Design the closure for the ends of a 40.5 kV vacuum interrupter, two to a bottle and 12,000 a year. With the plane of its rim as datum, the rim stands on a 1 mm copper flange, 129 mm across and backed by an alumina tube, round a step 122.8 mm across and 0.3 mm high; 6 mm further out, a round metal piece 87 or 88 mm across seats on the closure's outside, its 75.8 mm pilot reaching 2 mm inwards, and one closure of the two carries a getter strip of 30 × 6 × 0.5 mm inside. It must keep air out for 20 years, bear 65 N·m of bending from a fitter's push, stay within 145 mm across, stand round a conductor carrying 2,000 A at 50 Hz, and survive cooling from about 800 °C, over which alumina shrinks less than metal.

This closure has to be gas-tight, yet give way as the alumina shrinks less than the metal. I draw it from 1.5 mm 304L sheet. Nickel-iron would match the alumina better, but it is dearer, and being magnetic it would heat up around the alternating current.

The thin rim stands edge-on, so the soft copper under it takes up much of the difference. It is 126 mm across outside and fits round the step with 0.2 mm of play.

The seat lies only 6 mm above the rim. A plain cup of that height, with its 6 mm outer radius, would have no straight wall left to flex. So the wall rises to a crest at 13 mm, and the floor is drawn back down to the seat. A pierced 76 mm hole takes the pilot.

Nickel plating lets the filler wet the steel. I estimate 79 MPa in the sheet under the fitter's push, still to be tested.

The part in CadQuery (millimetres):

```python
"""End cap."""

import math

import cadquery as cq

CAP_D, CAP_H, CAP_R = 126, 13, 6
CAP_CREST_D, CAP_FLOOR_D, CAP_FLOOR_Z = 107, 96, 6
SHEET, BEND = 1.5, 3  # caps
PASSAGE_D = 76
END_CAP = [(CAP_D / 2, 0), (CAP_D / 2, CAP_H, CAP_R), (CAP_CREST_D / 2, CAP_H, CAP_R),
           (CAP_FLOOR_D / 2, CAP_FLOOR_Z, BEND), (PASSAGE_D / 2, CAP_FLOOR_Z)]

# The underside, one sheet thickness in from the face
slope = math.atan2(CAP_H - CAP_FLOOR_Z, (CAP_CREST_D - CAP_FLOOR_D) / 2)
shift = SHEET * math.tan(slope / 2)
UNDERSIDE = [(CAP_D / 2 - SHEET, 0),
             (CAP_D / 2 - SHEET, CAP_H - SHEET, CAP_R - SHEET),
             (CAP_CREST_D / 2 + shift, CAP_H - SHEET, CAP_R - SHEET),
             (CAP_FLOOR_D / 2 + shift, CAP_FLOOR_Z - SHEET, BEND + SHEET),
             (PASSAGE_D / 2, CAP_FLOOR_Z - SHEET)]


def outline(rows):
    """A closed profile through the rows, rounded where a row has a radius."""
    points = [row[:2] for row in rows]
    sketch = cq.Sketch().polygon(points + points[:1])
    for row in rows:
        if row[2:]:
            x, z, radius = row
            corner = cq.selectors.NearestToPointSelector((x, z, 0))
            sketch = sketch.reset().vertices(corner).fillet(radius)
    return sketch.reset()


profile = outline(END_CAP + UNDERSIDE[::-1])

result = cq.Workplane("XZ").placeSketch(profile).revolve(360, (0, 0, 0), (0, 1, 0))
```
